We need the upright for the rear corners of a welded machine cabinet, 400 a year. Heights are from the top of the base rail, depths from the cabinet's rear plane.

- It stands on a rail 60 mm wide and is welded to it. Its outer side is flush with the rail and takes a 2 mm skin.
- A 60 × 60 mm cross beam butts against its inner side, flush with the rail's inner edge. The beam's top is at 628 mm and its back lies in the rear plane.
- An 8 mm deck rests on top at 628 mm.
- A removable flat rear panel is held by M5 screws at 40, 290 and 540 mm, on the rail's centre line. It must lie flat and come off often.
- 82 mm of depth is free; there the opening for a side panel begins.

Allow 2,500 N downward. The cabinet stands indoors and is painted after welding.

The load is small, so the joints decide the section. The rail and cross beam fix the width at 60 mm. I take stock S235 box section, 60 × 80 × 3 mm, sawn square to 628 mm. Its wall area is about 800 mm², so 2,500 N gives some 3 MPa. The 80 mm side runs front to back, inside the 82 mm allowed.

The panel screws are the only detail. A 3 mm wall holds fewer than four turns of M5 thread, too few for a panel that comes off often, and no loose nut can be held inside a closed tube. So the rear wall gets three 7 mm holes for blind rivet nuts. Each is countersunk 0.5 mm to sink the nut's small head, and the panel lies flat on the post.

Only the rear wall is drilled. The other three sides stay plain for the welds.

The model, in CadQuery:

```python
"""Rear post.

The rail's top is z = 0, and the cabinet's rear plane is y = 40.
UNDERSIDE, RAIL_TOP, FRAME_TOP and REAR_SCREW_Z are heights from the floor.
"""

import cadquery as cq

RIVET_NUT = {5: (7, 11), 6: (9, 12), 8: (11, 15)}  # hole, length as set
RIVET_HEAD = 0.5
UNDERSIDE = 120
FRAME_TOP = 788
TUBE, RAIL_H, TUBE_WALL, TUBE_R = 60, 40, 3, 5
REAR_POST = 80
RAIL_TOP = UNDERSIDE + RAIL_H
REAR_SCREW_Z = (200, 450, 700)


def tube(w, h, wall, length):
    """A length of box section along z."""
    return (
        cq.Workplane("XY")
        .rect(w, h)
        .extrude(length)
        .edges("|Z")
        .fillet(TUBE_R)
        .faces("<Z or >Z")
        .shell(-wall)
    )


def rivet_holes(body, thread, plane, points, through):
    """Holes for rivet nuts, countersunk for their small heads."""
    hole = RIVET_NUT[thread][0]
    return (
        body.copyWorkplane(plane)
        .pushPoints(points)
        .cskHole(hole, hole + 2 * RIVET_HEAD, 90, depth=through)
    )


post = tube(TUBE, REAR_POST, TUBE_WALL, FRAME_TOP - RAIL_TOP)
rear = cq.Workplane("ZX", origin=(0, REAR_POST / 2, 0))
post = rivet_holes(post, 5, rear, [(z - RAIL_TOP, 0) for z in REAR_SCREW_Z], TUBE_WALL)

result = post
```
